Cover the front half of a two-armed robot's crossbeam. Datum: the beam's middle, on the cover's top face.

- Shoulder axes: 290 mm left and right, on the centreline. Parts within 34 mm of each axis pass through the top, and a 72 mm disc turns 1 mm above it.
- Below the top, each arm's flange comes up to 4 mm.
- A post, 50 mm wide with its front 71 mm forward, rises through the top. Around it stands a column 118 mm wide, whose front is 77 mm forward.
- Inner brackets reach 57 mm forward. An undertray closes the beam 80 mm down.
- M3 screws come up from brackets 12 mm below the top, at 188 and 228 mm each side, 50.5 mm forward.
- Rear covers meet it on the centreline.
- It comes off forwards with arms and post in place.
- Stay within 750 mm width and 115 mm forward.
- 100 a year; people will touch it.

A large, thin, visible cover at 100 a year suits vacuum-formed ABS, painted. The wall is drawn 2.5 mm thick, which leaves 1.5 mm over the arm flanges. The sheet must start thicker, because forming thins it: about 51,000 mm² of sheet stretches to 115,000 mm² of top and walls, so 2.5 mm would come out at 1.1 mm on average. Order 4 mm sheet, and form two covers back to back, to be cut apart at the seam: it then averages about 1.8 mm. A cover formed alone would need a back wall too, another 57,000 mm², and come out at 1.2 mm. Use a hollow tool: that keeps the outside to size, and any difference in thickness falls inside.

In plan it is half of a round-ended bar, 710 mm long and 65 mm deep. In the middle a nose comes forward to 102 mm and gives the column's foot something to stand over. All walls lean 1.2° to release from the tool, so the foot is 1.7 mm further out all round: 713 mm wide, 104 forward. The top edge is rounded by 8 mm.

Each shoulder opening has a radius of 35.5 mm, so the 72 mm disc hides most of its edge. The post's opening is 54 mm wide and 73 deep. All three are open at the rear seam, so the cover pulls straight forward. The seam stops 0.2 mm short of the centreline. Bosses glued inside take the screws.

CAD program (CadQuery, mm):

```python
"""Beam front shell."""

import math

import cadquery as cq

BOTH = (1, -1)
J1_PIN_R = 32
ARM_SPACING = 580
WALL, DRAFT, PAST = 2.5, 1.2, 10  # formed covers, and how far their tools run past the trim line
BEAM_W, BEAM_H, BEAM_EDGE, NOSE_W, NOSE_Y = 130, 80, 8, 122, -102
POST_W = 50
POST_Y = (-71, -46)


def beam_plan(z):
    """The outline of the beam: a slot with a rounded nose at the front."""
    x, y = ARM_SPACING / 2, BEAM_W / 2
    tip, root = NOSE_W / 2, NOSE_W / 2 + 8
    turn = math.atan2(-y - NOSE_Y, root - tip)
    ux, uy = math.cos(turn), math.sin(turn)
    a, b = 14 * math.tan(turn / 2), 26 * math.tan(turn / 2)  # corner to tangent point
    return (
        cq.Workplane("XY", origin=(0, 0, z))
        .moveTo(x, y)
        .lineTo(-x, y)
        .threePointArc((-x - y, 0), (-x, -y))
        .lineTo(-root - b, -y)
        .tangentArcPoint((-root + b * ux, -y - b * uy), relative=False)
        .lineTo(-tip - a * ux, NOSE_Y + a * uy)
        .tangentArcPoint((-tip + a, NOSE_Y), relative=False)
        .lineTo(tip - a, NOSE_Y)
        .tangentArcPoint((tip + a * ux, NOSE_Y + a * uy), relative=False)
        .lineTo(root - b * ux, -y - b * uy)
        .tangentArcPoint((root + b, -y), relative=False)
        .lineTo(x, -y)
        .threePointArc((x + y, 0), (x, y))
        .close()
    )


def beam_body(wall):
    """The outside of the beam, or with a wall the room within it."""
    height = BEAM_H + PAST
    bottom = -wall - height
    return (
        beam_plan(bottom)
        .offset2D(-bottom * math.tan(math.radians(DRAFT)) - wall)
        .extrude(height, taper=DRAFT)
        .faces(">Z")
        .edges()
        .fillet(BEAM_EDGE - wall)
    )


def beam_half(ys):
    keep = cq.Workplane("XY", origin=(0, sum(ys) / 2, -BEAM_H)).box(
        2 * ARM_SPACING, ys[1] - ys[0], BEAM_H + 1, centered=(True, True, False)
    )
    return beam_body(0).cut(beam_body(WALL)).intersect(keep)


pin_openings = (
    cq.Workplane("XY")
    .pushPoints([(s * ARM_SPACING / 2, 0) for s in BOTH])
    .circle(J1_PIN_R + 3.5)
    .extrude(-2 * WALL)
)
post_opening = (
    cq.Workplane("XY")
    .rect(POST_W + 4, 4 - 2 * POST_Y[0])
    .extrude(-2 * WALL)
    .edges("|Z")
    .fillet(4)
)

result = beam_half((-BEAM_W, -0.2)).cut(pin_openings).cut(post_opening)
```
